This is the rear half of a robot's forearm. It rides on a 1,350 mm link, so mass counts. Datum: elbow axis (y); x forward, z up.

- Elbow reducer at y = -149: body 284, 70 deep; sixteen M12 on 314.
- Elbow motor at y = 128: pilot 130, four M12 on 215. A 28 mm shaft joins the two.
- Wrist drive tube, 45 thick, along x at z = -41; bearing 75 x 16 from x = -190.
- Plate with three motors at x = -255: M10 at y = ±83; 0, ±85 and ±170 from the tube. Two belts ahead of it need 80 x 420 x 60.
- Wrist at x = 500: spigot 100, twelve M10 on 134 round the tube.
- Creel, y = 128: M10 at (215, 72 ± 40), (-205, 135 ± 40).
- Hose clamp, y = -128: M8 at (360, 72 ± 42).
- Peak moments: 12 kN m at the elbow, 8 at the wrist.
- 15 a year.

Seats face four ways round a hollow body, and 15 a year pays for a pattern but not a die. I sand cast it in A356 with one core. The same shape in iron would weigh about 2.6 times as much.

A barrel across the elbow holds reducer and motor in line. From it the body runs forward and shrinks to a nearly round section about 240 mm across at the wrist. With 12 mm walls, peak bending there is about 8 x 10⁶ N mm / 4.5 x 10⁵ mm³ = 18 MPa.

A bulkhead 22 mm thick carries the tube's bearing and closes off the belt chamber behind it. The elbow's shaft crosses above the tube with 4.5 mm between them, so the core must leave both paths open.

The wrist joint sees 4 x 8,000 / (12 x 0.134) = 20 kN on its worst M10 screw. Creel and hose clamp get pads on ribs; the creel's are milled level with the motor's seat. Every seat has at least 3 mm of machining stock.

The model, in build123d:

```python
"""Arm housing."""

import math
from bisect import bisect
from collections import namedtuple
from functools import cache
from itertools import accumulate
from build123d import *

ARM_DROP = 41
X = Vector(1, 0, 0)
Y = Vector(0, 1, 0)
SIDE = Plane.XZ  # u along x, v up, normal toward -y
PITCH = {3: 0.5, 4: 0.7, 5: 0.8, 6: 1, 8: 1.25, 10: 1.5, 12: 1.75, 16: 2, 20: 2.5, 24: 3}
DRAFT = 1.5
STOCK = 3
Bolts = namedtuple("Bolts", "m length spots grip sunk hexagon washer", defaults=(0, False, False))


def face_at(origin, normal, across=None):
    """A joint face: a plane whose x runs along the piece's x where it can, else along its y."""
    return Plane(origin, x_dir=across or (Y if abs(normal.X) > 0.9 else X), z_dir=normal)


def flipped(at):
    return Plane(at.origin, x_dir=at.x_dir, z_dir=-at.z_dir)


def polar(r, angle):
    return r * math.cos(math.radians(angle)), r * math.sin(math.radians(angle))


def circle(count, pcd, first=None):
    """Places on a pitch circle; they straddle the x axis unless the first angle is given."""
    return tuple(polar(pcd / 2, (180 / count if first is None else first) + 360 * k / count) for k in range(count))


def grid(us, vs):
    return tuple((u, v) for u in us for v in vs)


def outline(points):
    """A face through corners (u, v) or (u, v, radius)."""
    area = sum(a[0] * b[1] - a[1] * b[0] for a, b in zip(points, [*points[1:], points[0]]))
    with BuildSketch() as sketch:
        Polygon(*[p[:2] for p in (points if area > 0 else points[::-1])], align=None)
        for p in points:
            if len(p) > 2 and p[2]:
                fillet(sketch.vertices().sort_by_distance((p[0], p[1], 0))[0], p[2])
    return sketch.sketch


def oblong(u0, u1, v0, v1, r=0):
    return [(u0, v0, r), (u1, v0, r), (u1, v1, r), (u0, v1, r)]


def slab(shape, at, thick, taper=0, mode=Mode.ADD):
    """Extrudes an outline from a plane, along its normal or, if thick is negative, against it."""
    face = at * (outline(shape) if isinstance(shape, list) else shape)
    return extrude(face, amount=abs(thick), dir=at.z_dir * math.copysign(1, thick), taper=taper, mode=mode)


def turn(profile, at=Plane.XY, mode=Mode.ADD):
    """Revolves a profile of (radius, height) about the plane's normal."""
    return revolve(Plane(at.origin, x_dir=at.x_dir, z_dir=-at.y_dir) * outline(profile), Axis(at.origin, at.z_dir), mode=mode)


def rods(at, spots, d, z0, z1, mode=Mode.ADD):
    """Cylinders on a plane, from z0 to z1 along its normal."""
    with Locations(*[at.location * Pos(u, v, (z0 + z1) / 2) for u, v in spots]):
        Cylinder(d / 2, abs(z1 - z0), mode=mode)


def bore(at, d, z0, z1, spots=((0, 0),)):
    rods(at, spots, d, z0, z1, Mode.SUBTRACT)


def thread_depth(bolts):
    return math.ceil(bolts.length - bolts.grip + 4 * PITCH[bolts.m])


def tapped(at, bolts, depth=None):
    """The tapped holes behind a joint face."""
    bore(at, bolts.m, -(depth or thread_depth(bolts)), 0, bolts.spots)


def mouth(at, d, edge=1):
    """The lead-in chamfer of a bore that opens in this face."""
    turn([(0, -edge), (d / 2, -edge), (d / 2 + edge, 0), (0, 0)], at, Mode.SUBTRACT)


def section(x, y0, y1, z0, z1, n, mid):
    """The outline across X at x: widest at height mid, and leaning in from there by twice the draft. n: 2 an ellipse, 6 nearly square."""
    y, half, edges = (y0 + y1) / 2, (y1 - y0) / 2, []
    for high in (z1 - mid, z0 - mid):
        lean = min(math.tan(math.radians(2 * DRAFT)) * abs(high), 0.6 * half)
        turns = [k * math.pi / 400 for k in range(401)]
        rise = [abs(math.sin(t)) ** (2 / n) if 0 < k < 400 else 0 for k, t in enumerate(turns)]
        fine = [Vector(x, y + (half - lean * r) * math.copysign(abs(math.cos(t)) ** (2 / n), math.cos(t)), mid + high * r) for t, r in zip(turns, rise)]
        run = [0, *accumulate((b - a).length for a, b in zip(fine, fine[1:]))]
        spots = [(bisect(run, s := run[-1] * k / 12) - 1, s) for k in range(1, 12)]
        points = [fine[0], *(fine[i] + (fine[i + 1] - fine[i]) * ((s - run[i]) / (run[i + 1] - run[i])) for i, s in spots), fine[-1]]
        ways = [Vector(0, -lean, way * high).normalized() * (run[-1] / 12) for way in (1, -1)]
        edges.append(Edge.make_spline(points, ways, parameters=list(range(13)), scale=False))
    return Wire(edges)


def even(rows, count=16):
    """Rows at even steps, on curves that pass through the given ones and never overshoot them."""
    steps = [b[0] - a[0] for a, b in zip(rows, rows[1:])]
    rates = [[(v - u) / h for u, v in zip(a, b)] for a, b, h in zip(rows, rows[1:], steps)]
    slopes = [rates[0], *([2 * p * q / (p + q) if p * q > 0 else 0 for p, q in zip(a, b)] for a, b in zip(rates, rates[1:])), rates[-1]]
    out = []
    for i in range(count):
        s, k = i * sum(steps) / (count - 1), 0
        while k < len(steps) - 1 and s > steps[k]:
            s, k = s - steps[k], k + 1
        t, h = s / steps[k], steps[k]
        out.append([(1 + 2 * t) * (1 - t) ** 2 * a + t * (1 - t) ** 2 * h * p + t * t * (3 - 2 * t) * b + t * t * (t - 1) * h * q for a, b, p, q in zip(rows[k], rows[k + 1], slopes[k], slopes[k + 1])])
    return out


def flowing(rows, mid, at, wall=0):
    """A smooth solid along the plane's x through rows (x, y0, y1, z0, z1, n), parted at height mid. With a wall: the room inside it."""
    return Solid.make_loft([at * section(x, y0 + wall, y1 - wall, z0 + wall, z1 - wall, n, mid) for x, y0, y1, z0, z1, n in even(rows)])


Reducer = namedtuple("Reducer", "flange body carrier back thick front bore case output race", defaults=((),))
A3_REDUCER = Reducer(340, 284, 240, 70, 30, 60, 52, Bolts(12, 55, circle(16, 314), 30), Bolts(16, 55, circle(12, 190), 30))
RECESS = 4  # how deep a carrier sits in the link that it drives
Motor = namedtuple("Motor", "square pilot length shaft reach bolts")
LARGE_MOTOR = Motor(190, 130, 290, 32, 58, Bolts(12, 40, circle(4, 215), 18))
BEARINGS = {"3001": (12, 28, 12), "6801": (12, 21, 5), "6004": (20, 42, 12), "6006": (30, 55, 13), "6009": (45, 75, 16), "6016": (80, 125, 22), "32016": (80, 125, 29)}
BEARING_FIT = 0.01
SEATS = {name: round(outside - BEARING_FIT, 2) for name, (_, outside, _) in BEARINGS.items()}


def case_seat(at, r):
    """The pilot bore and the tapped holes for a reducer's case."""
    bore(at, r.body, -r.back - 2, 0)
    mouth(at, r.body)
    tapped(at, r.case)


def motor_seat(at, m, wall):
    """The pilot bore and the tapped holes for a motor; the plane's normal points to the motor."""
    bore(at, m.pilot, -wall, 0)
    mouth(at, m.pilot)
    tapped(at, m.bolts)


HOSE_CLAMP_SCREWS = Bolts(8, 30, ((0, -42), (0, 42)), 16, washer=True)
ELBOW_FACE = 205
ARM_REAR, ARM_FRONT, ARM_WALL, BULKHEAD = -255, 500, 12, (-190, -168)
ARM_ROWS = [(ARM_REAR - STOCK, -295, 213, -99, 99, 6), (-170, -292, 210, -103, 103, 5), (0, -228, 186, -118, 118, 3.4), (150, -190, 135, -120, 120, 2.7), (320, -168, 88, -121, 121, 2.2),
            (ARM_FRONT + STOCK, -161, 79, -120, 120, 2)]
A3_SEAT = face_at((0, A3_REDUCER.front - RECESS - ELBOW_FACE, 0), -Y)
ARM_SIDE = 128
A3_MOTOR = face_at((0, ARM_SIDE, 0), Y)
ARM_BARREL = [(0, -ARM_SIDE - STOCK), (150, -ARM_SIDE - STOCK, 10), (174, -100, 30), (180, 0), (175, STOCK - A3_SEAT.origin.Y, 3), (0, STOCK - A3_SEAT.origin.Y)]
BARREL_ROOM = [(0, -170), (62, -170), (62, -96), (164, -96, 25), (164, 106, 10), (139, 112), (139, 200), (0, 200)]
ARM_PADS = [(215, 72), (-205, 135)]  # the creel stands on their far ends
HOSE_RIB = (360, 72)  # far enough from the elbow for the hose to bend round the hub
ARM_HOSE_PAD = face_at((HOSE_RIB[0], -ARM_SIDE, HOSE_RIB[1]), -Y)
CREEL_SCREWS = Bolts(10, 30, tuple((u, -v + dv) for u, v in ARM_PADS for dv in (-40, 40)), 12)
DRIVE_LINE = face_at((0, 0, -ARM_DROP), X)  # its normal is the A4 axis
MOTOR_PLATE_T = 15
REAR_FACE, FRONT_FACE = flipped(DRIVE_LINE.offset(ARM_REAR)), DRIVE_LINE.offset(ARM_FRONT)
BELT_CHAMBER = oblong(-70, 70, -226, 226, 50)
MOTOR_PLATE_SCREWS = Bolts(10, 35, grid((-83, 83), (-170, -85, 0, 85, 170)), MOTOR_PLATE_T)
WRIST_SCREWS, WRIST_SPIGOT = Bolts(10, 40, circle(12, 134), 20), 100


@cache
def arm_outside():
    with BuildPart() as arm:
        turn(ARM_BARREL, SIDE)
        for (u, v), way in zip((*ARM_PADS, HOSE_RIB), (-1, -1, 1)):
            slab(oblong(u - 24, u + 24, v - 66, v + 66, 15), SIDE, way * (ARM_SIDE + STOCK), taper=DRAFT)
        add(flowing(ARM_ROWS, 0, SIDE))
    return arm.part


@cache
def arm_inside():
    rows = [(BULKHEAD[1], *ARM_ROWS[1][1:]), *ARM_ROWS[2:-1], (ARM_FRONT - 30, *ARM_ROWS[-1][1:])]
    with BuildPart() as room:
        turn(BARREL_ROOM, SIDE)
        rods(DRIVE_LINE, [(0, 0)], WRIST_SPIGOT - 2 * STOCK, ARM_FRONT - 60, ARM_FRONT + 60)
        rods(DRIVE_LINE, [(0, 0)], 66, BULKHEAD[0] - 5, BULKHEAD[1] + 10)
        slab(BELT_CHAMBER, DRIVE_LINE.offset(BULKHEAD[0]), ARM_REAR - BULKHEAD[0] - 60)
        add(flowing(rows, 0, SIDE, ARM_WALL))
    return room.part


@cache
def make_arm_housing():
    with BuildPart() as cuts:
        slab(oblong(-150, 150, -300, 300), REAR_FACE, 10)
        rods(FRONT_FACE, [(0, 0)], 260, 0, 10)
        rods(FRONT_FACE, [(0, 0)], WRIST_SPIGOT, -32, 0)
        rods(DRIVE_LINE, [(0, 0)], SEATS["6009"], BULKHEAD[0] - 1, BULKHEAD[0] + BEARINGS["6009"][2])
        rods(A3_SEAT, [(0, 0)], 360, 0, 10)
        slab(oblong(-250, 250, -220, 220), A3_MOTOR, 10)
        slab(oblong(-26, 26, -68, 68), ARM_HOSE_PAD, 10)
    with BuildPart() as arm:
        add(arm_outside())
        add(arm_inside(), mode=Mode.SUBTRACT)
        add(cuts.part, mode=Mode.SUBTRACT)
        case_seat(A3_SEAT, A3_REDUCER)
        motor_seat(A3_MOTOR, LARGE_MOTOR, 34)
        tapped(A3_MOTOR, CREEL_SCREWS)
        tapped(ARM_HOSE_PAD, HOSE_CLAMP_SCREWS)
        tapped(REAR_FACE, MOTOR_PLATE_SCREWS)
        tapped(FRONT_FACE, WRIST_SCREWS)
    return arm.part


result = make_arm_housing()
```
